A driven front axle hangs on a lengthwise 20 mm pin, and this part is the axle's half of that hinge. Measured from the middle of the pin's axis, the frame's two hangers have their inner faces 71 mm to the front and rear, each with a 1 mm shim. At each end a bronze bush goes in, 25.06 mm across and 30 mm long, with a 44 mm flange 2.6 mm thick; 0.4 mm of play is wanted beside each flange. The axle offers a flat steel plate 22 mm below the axis, and two upright 10 mm plates, 47 to 57 mm from the middle, with arched openings 44.4 mm wide. Hard driving loads each end with up to 18 kN across the pin. The joint swings 8° each way in mud, and 60 are made a year.

This is a thick tube that must survive welding and still hold two bushes in line. I turn it from S355, which welds well to the axle's plates.

Its length follows from the hangers: 142 − 2 × (1 + 2.6 + 0.4) = 134 mm. The outside is 44 mm, so it rests on the plate below and fits the arches. The bore is 25 mm right through, which leaves a wall of 9.5 mm. It is turned undersize and reamed after welding, because the heat would pull two finished seats out of line. The bushes then have 0.06 mm of interference.

Each bush's middle is 52 mm from the barrel's, right inside an upright plate, so the 18 kN goes straight into that plate.

A threaded M6 hole in the side, at half length, takes a grease nipple. It opens into the 74 mm between the bushes, which holds grease for both. All end edges are broken by 0.8 mm.

CAD program (build123d, mm):

```python
"""Swing barrel. z runs to the rear along the pin's axis, from the barrel's front end, 67 mm ahead of the pin's middle; y points down."""

from build123d import *

X = Vector(1, 0, 0)
Z = Vector(0, 0, 1)
BUSH_D = 25
SWING_BARREL_D = 44
SWING_BARREL_L = 134


def along(at, way):
    """A place whose z points along way."""
    return Plane(origin=at, z_dir=way).location


def outline(corners, plane=Plane.XY):
    """A sketch through corners (u, v) or (u, v, radius)."""
    with BuildSketch(plane) as sketch:
        Polygon(*[c[:2] for c in corners], align=None)
        for u, v, radius in [c for c in corners if len(c) > 2]:
            fillet(sketch.vertices().sort_by_distance((u, v, 0))[0], radius)
    return sketch.sketch


def boss(d, points, way, length, mode=Mode.ADD):
    with Locations(*[along(p, way) for p in points]):
        Cylinder(d / 2, length, align=(Align.CENTER, Align.CENTER, Align.MIN), mode=mode)


def holes(d, points, way, depth):
    boss(d, points, way, depth, Mode.SUBTRACT)


def turned(profile, at=(0, 0, 0), way=Z, mode=Mode.ADD):
    """Revolves a profile of (diameter, distance along way)."""
    axis = Plane(origin=at, z_dir=way)
    half = outline([(p[0] / 2, *p[1:]) for p in profile], Plane(origin=at, x_dir=axis.x_dir, z_dir=-axis.y_dir))
    revolve(half, Axis(at, way), mode=mode)


def ring(d, bore, length, edge=0.5):
    """The profile of a plain ring with its edges broken."""
    return [(bore + 2 * edge, 0), (d - 2 * edge, 0), (d, edge), (d, length - edge), (d - 2 * edge, length), (bore + 2 * edge, length), (bore, length - edge), (bore, edge)]


SWING_BARREL = ring(SWING_BARREL_D, BUSH_D, SWING_BARREL_L, 0.8)

with BuildPart() as part:
    turned(SWING_BARREL)
    holes(6, [(SWING_BARREL_D / 2, 0, SWING_BARREL_L / 2)], -X, SWING_BARREL_D / 2)

result = part.part
```
